- Job: drive a 10 mm wide HTD 3M belt, 96 mm per turn.
- Datum: belt centre plane, positive toward the motor.
- Shaft: 9.98 mm diameter from −15 to a shoulder at 7.5, with a flat 6 mm long and 0.5 mm deep centred at −10.5. A bearing face lies at −15 and must not be touched.
- Two loose guide discs, 34 mm outside, 24.2 mm bore, 1 mm thick, are to be held with their inner faces 11 mm apart about the datum.
- The housing bore is 36 mm. After assembly, a 2 mm hexagon key can reach the pulley radially at −10.5 only.
- Torque 1.8 N m, belt load up to 355 N, 625 rpm, indoors.
- Yearly need: 400.

At 96 mm a turn and 3 mm pitch the pulley has 32 teeth, 29.8 mm over the tips. Bar with these teeth already in it can be sawn and turned, so no piece needs its own tooth cutting. The bar is 6061-T6.

The toothed part is 11 mm wide, giving the belt 0.5 mm of play each side. Beyond it, 24 mm seats carry the guide discs, and a thin rim is swaged over each disc.

A 23 mm hub runs out to −14.5 mm, stopping 0.5 mm short of the bearing. It has a 10 mm bore and two M4 threads at −10.5 mm, 90° apart, in a 6.5 mm wall. The torque is 1.8 / 0.005 = 360 N at the shaft's surface. One screw bears on the flat, so the drive does not rest on friction alone, and the second presses the bore against the shaft from the side.

The model, in FreeCAD:

```python
"""Drive pulley."""

import math

import FreeCAD as App
import Part
from FreeCAD import Vector

EDGE = 0.5
LEAD_IN = 0.3
TEETH, PULLEY_D, PULLEY_W = 32, 29.8, 11
GROOVE_R, GROOVE_SINK, TIP_R = 1, 0.3, 0.3  # a groove's centre lies GROOVE_SINK under the tips
FLANGE_T = 1
FLANGE_SEAT = 24
SWAGE = 0.5
HUB_END = -14.5
SET_SCREW_AT = -10.5
PULLEY_END = PULLEY_W / 2 + FLANGE_T + 2 * SWAGE
HUB_D = FLANGE_SEAT - 2 * SWAGE
BELT_LAND = PULLEY_D / 2
SHAFT_SEAT_D = 10
X, Y, Z = Vector(1, 0, 0), Vector(0, 1, 0), Vector(0, 0, 1)


def lead_in(d, mouth, way):
    """The cutter that chamfers the mouth of a hole, which opens along way."""
    return Part.makeCone(d / 2 + LEAD_IN, d / 2, LEAD_IN, mouth, -way)


def half_section(points):
    """The (radius, z) outline of a round piece, ready to revolve about z."""
    corners = [Vector(radius, 0, z) for radius, z in points]
    return Part.Face(Part.makePolygon(corners + corners[:1]))


def toothed_bar():
    """The toothed bar that the pulley is cut from."""
    x = BELT_LAND - GROOVE_SINK
    y = GROOVE_R + TIP_R
    outside = x + GROOVE_R
    bend = TIP_R * math.sqrt(0.5)
    z = -PULLEY_W / 2

    # a round root that flares into the rounded tips
    root = Part.Arc(Vector(x, GROOVE_R, z), Vector(x - GROOVE_R, 0, z), Vector(x, -GROOVE_R, z))
    low_tip = Part.Arc(Vector(x, -GROOVE_R, z), Vector(x + bend, -y + bend, z), Vector(x + TIP_R, -y, z))
    mouth = Part.makePolygon([Vector(x + TIP_R, -y, z), Vector(outside, -y, z),
                              Vector(outside, y, z), Vector(x + TIP_R, y, z)])
    high_tip = Part.Arc(Vector(x + TIP_R, y, z), Vector(x + bend, y - bend, z), Vector(x, GROOVE_R, z))
    outline = Part.Wire([root.toShape(), low_tip.toShape(), *mouth.Edges, high_tip.toShape()])
    groove = Part.Face(outline).extrude(Z * PULLEY_W)

    bar = Part.makeCylinder(BELT_LAND, PULLEY_W, Vector(0, 0, z))
    return bar.cut([groove.rotated(Vector(0, 0, 0), Z, i * 360 / TEETH) for i in range(TEETH)])


def flange_seat(side, swaged):
    """(radius, z) points from the teeth outward over one flange's seat, with its rim swaged over or still upright."""
    r, z = FLANGE_SEAT / 2, PULLEY_W / 2 + FLANGE_T
    rim = [(r, z), (r + SWAGE, z), (r + SWAGE, z + SWAGE), (r - SWAGE, z + SWAGE)] if swaged else [(r, PULLEY_END)]
    return [(radius, side * height) for radius, height in [*rim, (HUB_D / 2, PULLEY_END)]]


swaged = True

hub = half_section([(0, HUB_END), (HUB_D / 2 - EDGE, HUB_END), (HUB_D / 2, HUB_END + EDGE),
                    *flange_seat(-1, swaged)[::-1], *flange_seat(1, swaged), (0, PULLEY_END)])
hub = hub.revolve(Vector(0, 0, 0), Z, 360)
pulley = toothed_bar().fuse(hub).removeSplitter()

pulley = pulley.cut(Part.makeCylinder(SHAFT_SEAT_D / 2, PULLEY_END - HUB_END, Vector(0, 0, HUB_END)))
pulley = pulley.cut(lead_in(SHAFT_SEAT_D, Vector(0, 0, PULLEY_END), Z))
pulley = pulley.cut(lead_in(SHAFT_SEAT_D, Vector(0, 0, HUB_END), -Z))
for way in (X, Y):
    pulley = pulley.cut(Part.makeCylinder(4 / 2, HUB_D, Z * SET_SCREW_AT, way))

result = pulley.removeSplitter()
Part.show(result)
```
